- Insulates one coil side from the steel slot of a servo motor's core.
- Slot, by distance from the motor's axis: 2.55 mm wide at 18.5, flanks opening 7.5° each, round bottom of 2.25 radius ending at 28.3. Its mouth toward the axis is 1.5 mm wide. The core is 37.8 mm long.
- Contents: 57 wires of 0.6 mm over the enamel, drawn in through the mouth. A separate channel-shaped strip then closes the mouth from inside.
- Voltage: 325 V DC bus, switched by a drive.
- Winding at 140 °C, later filled with resin.
- 72,000 a year.

Film takes the least room for its insulation, and the slot has none to spare. I use PET film 0.2 mm thick, cut on a steel-rule die and formed hot over a mandrel. Faced with aramid paper, it suits the 140 °C winding.

The liner follows the slot with 0.02 mm of play. About 29.8 mm² is left inside, of which the wires take 57 x 0.6² = 20.5 mm², or 69% (72% with the closing strip in). That can still be drawn in.

It stays open toward the mouth, so the wires can enter, and its edges run right down to the tooth tips. The closing strip can therefore lap inside both flanks, and no bare steel faces the wires.

The liner is 41.8 mm long. It stands out 2 mm at each end of the core, where the wires bend over the steel's sharp edge.

CAD program (OpenSCAD, mm):

```openscad
// Slot liner.

$fn = 96;

STATOR_T = 0.35;
STATOR_COUNT = 108;
STACK_L = STATOR_T * STATOR_COUNT;
SLOTS = 24;
TOOTH_W = 2.3;
SLOT_SEAT = 18.5;
SLOT_BOTTOM = 28.3;
SLOT_HALF = 180 / SLOTS;
SLOT_CENTRE = (SLOT_BOTTOM + TOOTH_W / 2) / (1 + sin(SLOT_HALF));
SLOT_R = SLOT_BOTTOM - SLOT_CENTRE;
PAPER_T = 0.2;
CUFF = 2;
SLOT_PLAY = 0.02;

function polar(r, angle) = [r * cos(angle), r * sin(angle)];

// A slot on the x axis, inset from the iron: the flanks' feet at x = start, and the round bottom from head to head.
module slot_shape(inset, start) {
    r = SLOT_R - inset;
    head_angle = 90 + SLOT_HALF;
    head = [SLOT_CENTRE, 0] + polar(r, head_angle);
    foot_y = head[1] - (head[0] - start) * tan(SLOT_HALF);
    steps = 2 * ceil($fn * head_angle / 360);

    polygon(concat(
        [[start, foot_y], [start, -foot_y]],
        [for (i = [0 : steps])
            [SLOT_CENTRE, 0] + polar(r, head_angle * (2 * i / steps - 1))]
    ));
}

linear_extrude(height = STACK_L + 2 * CUFF, center = true)
    difference() {
        slot_shape(SLOT_PLAY, SLOT_SEAT + SLOT_PLAY);
        slot_shape(SLOT_PLAY + PAPER_T, SLOT_SEAT - 1);
    }
```
